A robot's joint encoders keep count from a small battery while the power is off. This part holds the battery in its box.
- The pack measures 52 × 30 × 15 mm, weighs 40 g and lies flat on a foam pad, 3 mm thick when free and 2 mm when squeezed.
- Two bosses with M3 threads stand 76 mm apart, in line with the pack's long side and centred on it. Their tops are 6.5 mm above the floor on which the pad lies.
- The box stands still in use, but a fitter turns it over to change the battery, with an ordinary key.
- The pack's wrapping must not be cut.
- 400 a year.

A bridge over the pack, screwed down at both ends, holds it and squeezes the foam in one go. I cut it by laser from 1 mm DC01, bend it four times and zinc plate it; a moulded clip would need a tool for 400 pieces.

The top of the squeezed stack is 2 + 15 = 17 mm above the floor and the bosses are 6.5 mm high, so the bridge rises 10.5 mm inside. When its feet touch the bosses the foam is at 2 mm, whatever the torque on the screws.

The legs stand 54 mm apart, which leaves 1 mm at each end of the pack and keeps it from sliding lengthwise. Sideways, the foam's grip is enough for 40 g. The strip is 14 mm wide. The bends have a 1 mm inner radius, and the feet reach 5 mm past the centres of the 3.4 mm holes.

The foam presses the pack against the strip's two long edges, and left sharp from the laser they could cut the wrapping. So the blank is deburred all over and the edges along both its sides are rounded to 0.3 mm, ahead of bending and plating.

The model, in build123d:

```python
"""Battery strap. Its feet stand on z = 0, the tops of the bosses, 6.5 mm above the floor under the pad."""

from collections import namedtuple
from build123d import *

LEAD = 0.5
PITCH = {3: 0.5, 4: 0.7, 5: 0.8, 6: 1, 8: 1.25, 10: 1.5}
CLEAR = {3: 3.4, 4: 4.5, 5: 5.5, 6: 6.6, 8: 9, 12: 14}
BOX_DEPTH = 60
BOX_WALL = 4.5
BOARD_SEAT = 49
PAD_T = 2
BATTERY = (52, 30, 15)
STRAP_SCREWS = 76
STRAP_T = 1
STRAP_W = 14
STRAP_EDGE = 0.3  # radius along both sides, which spares the pack's wrapping


def up(z, x=0, y=0):
    return Plane((x, y, z), (1, 0, 0), (0, 0, 1))


def near(y, x=0, z=0):
    """Looks along -y, and lies y in front of the middle plane."""
    return Plane((x, -y, z), (1, 0, 0), (0, -1, 0))


def on(frame, plane):
    return Plane(frame * plane.location)


def pair(apart, x=0, y=0):
    return [(x - apart / 2, y), (x + apart / 2, y)]


Facing = namedtuple("Facing", "name plane w h rise", defaults=(3,))
Bore = namedtuple("Bore", "name plane d depth cored fit", defaults=(0, False))  # cored: the hole that is there before
Spigot = namedtuple("Spigot", "name plane d depth out")
Pocket = namedtuple("Pocket", "name plane w h r depth cored", defaults=(0,))  # cored: width of the rim that is left to cut
Contour = namedtuple("Contour", "name plane w h r depth gap", defaults=(0,))  # gap: between the cutter's two stops on the +x side
Spots = namedtuple("Spots", "name plane spots d depth")  # counterbores and spot faces
Drilled = namedtuple("Drilled", "name plane spots d depth pointed", defaults=(False,))  # pointed: it ends in the drill's cone
Tapped = namedtuple("Tapped", "name plane spots m depth through fine", defaults=(False, 0))  # fine: its pitch, if not coarse
Reamed = namedtuple("Reamed", "name plane spots d depth through", defaults=(False,))
CONTOUR_CUT, TAP_RUNOUT, REAM_RUNOUT, REAM_STOCK, DRILL_POINT = 10, 2.5, 1.5, 0.2, 0.3


def tap_drill(m):
    return round(m - PITCH[m] + 0.001, 1)


def cut_sketch(cut):
    with BuildSketch(cut.plane) as sketch:
        if isinstance(cut, Facing):
            Rectangle(cut.w, cut.h)
        elif isinstance(cut, Pocket):
            RectangleRounded(cut.w, cut.h, cut.r) if 2 * cut.r < cut.h else SlotOverall(cut.w, cut.h)
        elif isinstance(cut, Contour):
            Rectangle(cut.w + 2 * CONTOUR_CUT, cut.h + 2 * CONTOUR_CUT)
            RectangleRounded(cut.w, cut.h, cut.r, mode=Mode.SUBTRACT)
            if cut.gap:
                with Locations((cut.w / 2 + CONTOUR_CUT, 0)):
                    Rectangle(2 * CONTOUR_CUT + 2, cut.gap, mode=Mode.SUBTRACT)
                    with Locations((0, cut.gap / 2), (0, -cut.gap / 2)):
                        Circle(CONTOUR_CUT)
        else:
            Circle(cut.out / 2)
            Circle(cut.d / 2, mode=Mode.SUBTRACT)
    return sketch.sketch


def machine(cuts):
    """Takes the listed features off the part that is being built."""
    below = (Align.CENTER, Align.CENTER, Align.MAX)
    for cut in cuts:
        if isinstance(cut, Bore):
            with Locations(cut.plane):
                Cylinder(cut.d / 2, cut.depth, align=below, mode=Mode.SUBTRACT)
                if cut.fit:
                    Cone(cut.d / 2 - LEAD, cut.d / 2 + LEAD, 2 * LEAD, align=below, mode=Mode.SUBTRACT)
        elif isinstance(cut, (Spots, Drilled, Tapped, Reamed)):
            with Locations(cut.plane), Locations(*cut.spots):
                Cylinder((cut.m if isinstance(cut, Tapped) else cut.d) / 2, cut.depth, align=below, mode=Mode.SUBTRACT)
                if isinstance(cut, Drilled) and cut.pointed:
                    with Locations((0, 0, -cut.depth)):
                        Cone(0, cut.d / 2, DRILL_POINT * cut.d, align=below, mode=Mode.SUBTRACT)
                if isinstance(cut, Tapped) and not cut.through:
                    Cylinder(tap_drill(cut.m) / 2, cut.depth + TAP_RUNOUT * PITCH[cut.m], align=below, mode=Mode.SUBTRACT)
                if isinstance(cut, Reamed) and not cut.through:
                    Cylinder((cut.d - REAM_STOCK) / 2, cut.depth + REAM_RUNOUT, align=below, mode=Mode.SUBTRACT)
        else:
            extrude(cut_sketch(cut), cut.rise if isinstance(cut, Facing) else -cut.depth, dir=cut.plane.z_dir, mode=Mode.SUBTRACT)
            if isinstance(cut, Spigot):
                r = cut.d / 2
                add(turned([(r - 2 * LEAD, LEAD), (r + LEAD, LEAD), (r + LEAD, -2 * LEAD)], cut.plane), mode=Mode.SUBTRACT)


def turned(profile, plane=Plane.XY, rounds=()):
    """A profile of (radius, height) revolved about the plane's normal; rounds: the corners that have a radius, as (corner, radius)."""
    with BuildPart() as body:
        with BuildSketch(on(plane.location, Plane.XZ)) as section:
            with BuildLine():
                Polyline(*profile, close=True)
            make_face()
            for corner, radius in rounds:
                fillet(section.vertices().sort_by_distance((*corner, 0))[0], radius)
        revolve(axis=Axis(plane.origin, plane.z_dir))
    return body.part


def outline(points):
    """A polygon of (x, y) or (x, y, corner radius)."""
    with BuildSketch() as sketch:
        with BuildLine():
            Polyline(*[p[:2] for p in points], close=True)
        make_face()
        for x, y, r in (p for p in points if len(p) > 2):
            fillet(sketch.vertices().sort_by_distance((x, y, 0))[0], r)
    return sketch.sketch


BOX_FLOOR = BOX_DEPTH - BOX_WALL
STRAP_IN, STRAP_END, STRAP_RISE = BATTERY[0] / 2 + 1, STRAP_SCREWS / 2 + 5, BOARD_SEAT - BOX_FLOOR + PAD_T + BATTERY[2]

t = STRAP_T
under = [(STRAP_END, 0), (STRAP_IN, 0, 2 * t), (STRAP_IN, STRAP_RISE, t)]
over = [(STRAP_IN + t, STRAP_RISE + t, 2 * t), (STRAP_IN + t, t, t), (STRAP_END, t)]
section = outline(under + [(-x, *rest) for x, *rest in under[::-1] + over[::-1]] + over)
with BuildPart() as strap:
    extrude(near(0).location * section, STRAP_W / 2, both=True)
    fillet([e for side in strap.faces().filter_by(Axis.Y) for e in side.edges()], STRAP_EDGE)
    machine([Drilled("screws", up(t), pair(STRAP_SCREWS), CLEAR[3], t)])

result = strap.part
```
